- Job: the travelling bridge of a gantry. A carriage runs along it, with a lifting ram in front.
- Datum: x = 0 on the centreline, plus to the rear; y = 0 over the right runway.
- Carried at y = 0 and 2900.
- Top, on 7.5 mm pads: rails at x = ±80, M6 every 60 from y = 375 to 2775; a rack at x = -33.8, M6 every 125 from y = 562.5 to 2687.5, pin at y = 2530; stops, M12 at x = ±22, y = 299 and 2866.
- Front, on a 7.5 mm pad: a rail 60 below the top, M8 every 80 from y = 375 to 2535.
- Cables pass through 50 mm grommets, on top at y = -60 and at the rear at y = 2900. A cable tray, a chain carrier, flags, two earth lugs and an I/O box are fixed to it.
- Load: 1.98 kN, of which 1.24 kN hangs 275 mm in front. Sag under 0.5 mm.
- It is accelerated at 2 m/s², so mass counts.
- Yearly need: 40.

The load both bends and twists this beam, which calls for a closed section. A 200 x 150 x 6 tube sags 0.33 mm under 1.98 kN at mid-span. The offset load twists it with 340 N m, shared by both ends: about 0.0001 rad at the middle.

Because the beam travels, the wall is 6 mm. The tube weighs 97 kg; 8 mm would add 31 kg for stiffness that the limit doesn't ask for.

Stock S235 tube is sawn to 3120 mm, 110 mm beyond each runway's centre. All holes are drilled and tapped after the pads are welded on, in line with them. The top rails' screws so hold over 12 mm, in pad and wall together.

Cables for the far drive run inside, between the rear port and the top port. The remaining M5 and M6 threads take the tray, the chain carrier, flags, earth lugs and the I/O box.

The part in build123d (millimetres):

```python
"""Cross beam."""

import math
from typing import NamedTuple
from build123d import *

PLATE = 20
THIN = 10
SHEET = 2
SPAN = 2900
HEIGHT = 3100
BEAM_W, BEAM_H, BEAM_R = 200, 150, 12


class Guide(NamedTuple):
    """A profile rail and its flanged ball block, ISO 12090-1."""
    rail_w: float
    rail_h: float
    pitch: float
    rail_screw: int
    sunk: float
    height: float
    flange_w: float
    flange_t: float
    body_w: float
    body_l: float
    length: float
    across: float
    along: float
    block_screw: int


GUIDE_25 = Guide(23, 22, 60, 6, 9, 36, 70, 14, 48, 58, 84, 57, 45, 8)
GUIDE_30 = Guide(28, 26, 80, 8, 12, 42, 90, 16, 60, 70, 97, 72, 52, 10)
GAUGE = 80  # from the middle of a beam to each rail
PAD = 7.5
DECK = PAD + GUIDE_25.height + PLATE  # from a track to the face that carries its drive
DECK_W = 240
TOOTH_PITCH = 20 / 3
PINION_TEETH = 30
FELT_TEETH = 18
RACK_L = 1000
RACK_PITCH = 125
RACK_HOLE_X = -14
RACK_PIN_Y = 30
PINION_R, FELT_R = (teeth * TOOTH_PITCH / math.tau for teeth in (PINION_TEETH, FELT_TEETH))
PINION_X = 12
PITCH_X = PINION_X - PINION_R


class Buffer(NamedTuple):
    d: float
    length: float
    stud: int
    stud_l: float


BUFFER = Buffer(80, 80, 12, 15)
BUFFER_STROKE = 40  # blocks stay on their rails, flags under their switches and chains slack through this
STOP_SCREW_X = 22
STOP_SCREW_Y = -26
STAND_OFF = BUFFER.length + THIN  # from a stop to the deck that touches its buffer
SHOE_T = 11.5
CROSS_WALL = 6
CROSS_END = DECK_W / 2 - THIN
CROSS_TOP = HEIGHT + DECK + SHOE_T + BEAM_H
RAM_AT, Y_PINION_OFF, Y_RANGE = 1105, 230, (-1310, 610)
Y_RAIL_START, Y_RAIL_L, FRONT_RAIL_L, FRONT_RAIL_DROP = 345, 2460, 2220, 60
Y_RACK_START, Y_RACK_L = 500, 2250
SADDLE_RIGHT, SADDLE_LEFT = -310, 105
SADDLE_AT = RAM_AT + Y_PINION_OFF
Y_STOPS = (SADDLE_AT + SADDLE_RIGHT - Y_RANGE[1] - STAND_OFF, SADDLE_AT + SADDLE_LEFT - Y_RANGE[0] + STAND_OFF)
SWITCH_PITCH = 40
OVERRUN = 80
FLAG_L = SWITCH_PITCH + OVERRUN + BUFFER_STROKE + 10
FLAG_SCREW_Y = 60
FLAG_DROPS = (35, 35, 63)
Y_SWITCH_AT = -150


class Chain(NamedTuple):
    """An energy chain whose crossbars snap open: its section outside and inside, its bend, and its end brackets."""
    width: float
    height: float
    inner_w: float
    inner_h: float
    tiers: int
    radius: float
    end_l: float
    screw_xs: tuple


X_CHAIN = Chain(70, 64, 50, 45, 3, 125, 95, (-12, 12))  # self-supporting to 3000 with 1.5 kg/m; it spans 2530 at most, with 1 kg/m
Y_CHAIN = Chain(93, 35, 77, 25, 1, 100, 80, (-25, 25))
X_CHAIN_OUT = 40
X_CHAIN_DROP = 52
X_CARRIER_L = 235
Y_CHAIN_OUT = 75
FITTING_T = 8
Y_TRAY_START = 540
Y_HANGERS = (150, 920, 1780)
HANGER_SCREW_Y = 18
HANGER_SCREW_Z = 32
PORT_D = 50
END_PORT = 60
BACK_PORT_DROP = 50
IO_SCREW_AT = 66
BRIDGE_EARTH_X = 70
BRIDGE_EARTH_YS = (2840, 2920)
COARSE = {5: 0.8, 6: 1, 8: 1.25, 10: 1.5, 12: 1.75, 16: 2}  # ISO 261
REAMED_OFF = 0.2  # of a pin hole's diameter
TIGHT = 0.02
HANGING = (Align.CENTER, Align.CENTER, Align.MAX)
FLIP, HALF_TURN = Rot(180, 0, 0), Rot(0, 0, 180)
TO_X = Rot(0, 90, 0)


def both(size):
    return -size, size


def up(z):
    return Pos(0, 0, z)


def grid(xs, ys, z=0):
    return [Pos(x, y, z) for x in xs for y in ys]


def row(length, pitch):
    """Even steps along a length that is centred on 0, about half a step from each end."""
    count = round(length / pitch)
    return [(k - (count - 1) / 2) * pitch for k in range(count)]


def each(*levels):
    """Every place of each level within every place of the level before."""
    places = [Location()]
    for level in levels:
        places = [a * b for a in places for b in (level if isinstance(level, list) else [level])]
    return places


def flank(half, y, drop, side=1):
    """A place on the side of a beam or plate: z points out of it, and x down."""
    return Pos(0, y) * Rot(0, 0, 90 - 90 * side) * Pos(half, 0, -drop) * TO_X


def facing(ys):
    """Two places on a track that look at each other."""
    return [Pos(0, ys[0]), Pos(0, ys[1]) * HALF_TURN]


class Holes(NamedTuple):
    """Holes of one kind. Each place lies in a mouth, with z pointing out of the piece."""
    places: list
    d: float
    depth: float
    pitch: float = 0
    ream: bool = False
    blind: bool = False
    counterbore: tuple = (0, 0)
    countersink: float = 0
    arris: float = 0  # broken off both mouths

    @property
    def core(self):
        return round(self.d - (REAMED_OFF if self.ream else self.pitch), 1)

    @property
    def seats(self):
        return each(self.places, up(-self.counterbore[1]))


def tapped(places, m, depth, blind=False):
    return Holes(places, m, depth, pitch=COARSE[m], blind=blind)


def drill(*patterns):
    """Cuts the holes into the piece that is being built."""
    for holes in patterns:
        with Locations(*holes.places):
            if holes.countersink:
                CounterSinkHole(holes.d / 2, holes.countersink / 2, holes.depth, 90)
            else:
                Cylinder(holes.d / 2, holes.depth, align=HANGING, mode=Mode.SUBTRACT)
            if holes.arris:
                with Locations(up(0), up(-holes.depth) * FLIP):
                    Cone(holes.d / 2 - holes.arris, holes.d / 2 + holes.arris, 2 * holes.arris, align=HANGING, mode=Mode.SUBTRACT)
            if holes.counterbore[0]:
                Cylinder(holes.counterbore[0] / 2, holes.counterbore[1], align=HANGING, mode=Mode.SUBTRACT)
            if holes.blind:
                Cylinder(holes.core / 2, holes.depth + (1 if holes.ream else 3 * holes.pitch), align=HANGING, mode=Mode.SUBTRACT)


def rail_spots(guide, length):
    return grid([0], row(length, guide.pitch))


def rack_spots(length):
    return grid([0], row(length, RACK_PITCH))


def rack_pin_spots(length):
    """One pin, in the short rack that ends a run."""
    return [Pos(0, length / 2 - length % RACK_L + RACK_PIN_Y)]


def rack_line(start, length):
    return Pos(PITCH_X + RACK_HOLE_X, start + length / 2)


def rack_holes(line, length, depth):
    return [tapped(each(line, rack_spots(length)), 6, depth), Holes(each(line, rack_pin_spots(length)), 6 - TIGHT, depth, ream=True)]


def flags(half, drops, side, switch, stroke, overrun=OVERRUN):
    """The first flag covers the home switch and the near limit, the second the far limit, that far before the buffer."""
    return [flank(half, switch + stroke[0] + overrun - FLAG_L / 2, drops[0], side),
            flank(half, switch + stroke[1] + SWITCH_PITCH - overrun + FLAG_L / 2, drops[-1], side)]


RAIL_PAIR = [Pos(-GAUGE, 0) * HALF_TURN, Pos(GAUGE, 0)]  # both shoulders inward
Y_RAILS = each(Pos(0, Y_RAIL_START + Y_RAIL_L / 2), RAIL_PAIR)
FRONT_RAIL = flank(BEAM_W / 2, Y_RAIL_START + FRONT_RAIL_L / 2, FRONT_RAIL_DROP, -1) * HALF_TURN
Y_RACK = rack_line(Y_RACK_START, Y_RACK_L)
Y_FLAGS = flags(BEAM_W / 2, FLAG_DROPS, 1, SADDLE_AT + Y_SWITCH_AT, (-Y_RANGE[1], -Y_RANGE[0]))
Y_PORTS = [flank(BEAM_W / 2, SPAN, BACK_PORT_DROP), Pos(0, -END_PORT)]
BRIDGE_EARTHS = grid([BRIDGE_EARTH_X], BRIDGE_EARTH_YS)
X_CARRIER = Pos(BEAM_W / 2 + X_CARRIER_L, SPAN - BEAM_W / 2 - X_CHAIN_OUT, HEIGHT - X_CHAIN_DROP + 2 * X_CHAIN.radius - X_CHAIN.height / 2 - CROSS_TOP)
Y_TRAY = Pos(BEAM_W / 2 + Y_CHAIN_OUT, Y_TRAY_START, DECK + FITTING_T - 2 * Y_CHAIN.radius - SHEET)
BRIDGE_IO = Pos(0, SPAN + END_PORT)
STOP_SPOTS = grid(both(STOP_SCREW_X), [STOP_SCREW_Y])
FLAG_SPOTS = grid([0], both(FLAG_SCREW_Y))
IO_SPOTS = grid(both(IO_SCREW_AT), [0])


def hanger_spots(out, rise):
    """On the beam, for a hanger whose shelf has its middle that far out; its leg rises (1) or hangs (-1)."""
    return each(grid([-out], both(HANGER_SCREW_Y), rise * HANGER_SCREW_Z), TO_X)


Y_HANGER_SPOTS = each(Y_TRAY, grid([0], Y_HANGERS), hanger_spots(Y_CHAIN_OUT, 1)) + each(X_CARRIER, hanger_spots(X_CARRIER_L, -1))
CROSS_BEAM_HOLES = [tapped(each(Y_RAILS, rail_spots(GUIDE_25, Y_RAIL_L)) + Y_HANGER_SPOTS + BRIDGE_EARTHS, 6, CROSS_WALL),
                    tapped(each(FRONT_RAIL, rail_spots(GUIDE_30, FRONT_RAIL_L)), 8, CROSS_WALL),
                    *rack_holes(Y_RACK, Y_RACK_L, CROSS_WALL),
                    tapped(each(facing(Y_STOPS), STOP_SPOTS), 12, CROSS_WALL),
                    tapped(each(Y_FLAGS, FLAG_SPOTS) + each(BRIDGE_IO, IO_SPOTS), 5, CROSS_WALL),
                    Holes(Y_PORTS, PORT_D, CROSS_WALL)]
width = BEAM_W
height = BEAM_H
wall = CROSS_WALL
radius = BEAM_R
start = -CROSS_END
end = SPAN + CROSS_END
holes = CROSS_BEAM_HOLES
arris = 0

with BuildPart() as part:
    with BuildSketch(Plane.XZ.offset(-end)):
        with Locations((0, -height / 2)):
            RectangleRounded(width, height, radius)
            RectangleRounded(width - 2 * wall, height - 2 * wall, radius - wall, mode=Mode.SUBTRACT)
    extrude(amount=end - start)
    if arris:  # of an end that stays open
        chamfer(part.edges().group_by(Axis.Y)[-1], arris)
    drill(*holes)

result = part.part
```
